Under the front margin of a sewing table runs a member that stiffens the top and carries two cranks of a moving platform. Datum: the middle of the table's length, at the top's underside.

- The margin is 18 mm board, 92 mm wide, beside an opening 603 mm long. It must carry 230 N at mid-length.
- Crank axes run front to back, 15 mm below the board, at x = -388 and x = 36.
- Each crank turns in a plastic bush, 10 mm outside, with a 15 mm flange and only 0.06 mm of play. The bush is pressed in from behind.
- Crank ends reach 24 mm in from the bearing face. That face is 51 mm behind the table's front edge.
- A castor plate begins at x = 422.
- Any open ends are closed with plugs 13 mm deep, with 4 mm heads.
- White finish; 20,000 a year.

Alone, the margin would sag about 8 mm over the opening's length. A square steel tube, 30 x 30 x 1.2 mm in S235, brings that to about 0.3 mm (230 x 603³ / (48 x 210,000 x 18,300)). Its half height puts the crank axes in the middle of the rear wall, and the crank ends stop 4.8 mm short of the front wall.

The tube is sawn to 814 mm. On the left that leaves 19 mm beyond the crank axis: 13 mm for the plug, 5 mm for the bush's radius and 1 mm spare. On the right the plug's head ends 11 mm before the castor plate.

Four screws hold it, 240 mm apart. Each has a 4.5 mm hole in the upper wall and a 10 mm hole below it for head and driver. The bush seats are plugged during powder coating: 0.08 mm of coat a side would squeeze the bush by more than its play.

The model, in FreeCAD:

```python
"""Front rail. The origin is the middle of the tube, 15 mm below the top's underside; +y points to the table's back."""

import FreeCAD as App
import Part
from FreeCAD import Vector

TUBE, WALL, TUBE_R = 30, 1.2, 2.4  # square tube EN 10305-5, which the plugs fit
SCREW_HOLE = 4.5
RAIL_L = 814
RAIL_SCREWS, ACCESS = (-360, -120, 120, 360), 10
CRANK_X = (-388, 36)
BUSH = 10


def rounded_bar(length, width, radius):
    bar = Part.makeBox(length, width, width, Vector(-length / 2, -width / 2, -width / 2))
    long_edges = [e for e in bar.Edges if abs(e.Vertexes[0].X - e.Vertexes[1].X) > length / 2]
    return bar.makeFillet(radius, long_edges)


def square_tube(length):
    bore = rounded_bar(length, TUBE - 2 * WALL, TUBE_R - WALL)
    return rounded_bar(length, TUBE, TUBE_R).cut(bore)


inner = 1

screw_points = [Vector(x, 0, 0) for x in RAIL_SCREWS]
screw_holes = [Part.makeCylinder(SCREW_HOLE / 2, TUBE, p, Vector(0, 0, 1)) for p in screw_points]
access_holes = [Part.makeCylinder(ACCESS / 2, TUBE, p, Vector(0, 0, -1)) for p in screw_points]
crank_holes = [
    Part.makeCylinder(BUSH / 2, TUBE, Vector(x, 0, 0), Vector(0, inner, 0)) for x in CRANK_X
]

result = square_tube(RAIL_L).cut(screw_holes).cut(access_holes).cut(crank_holes)
Part.show(result)
```
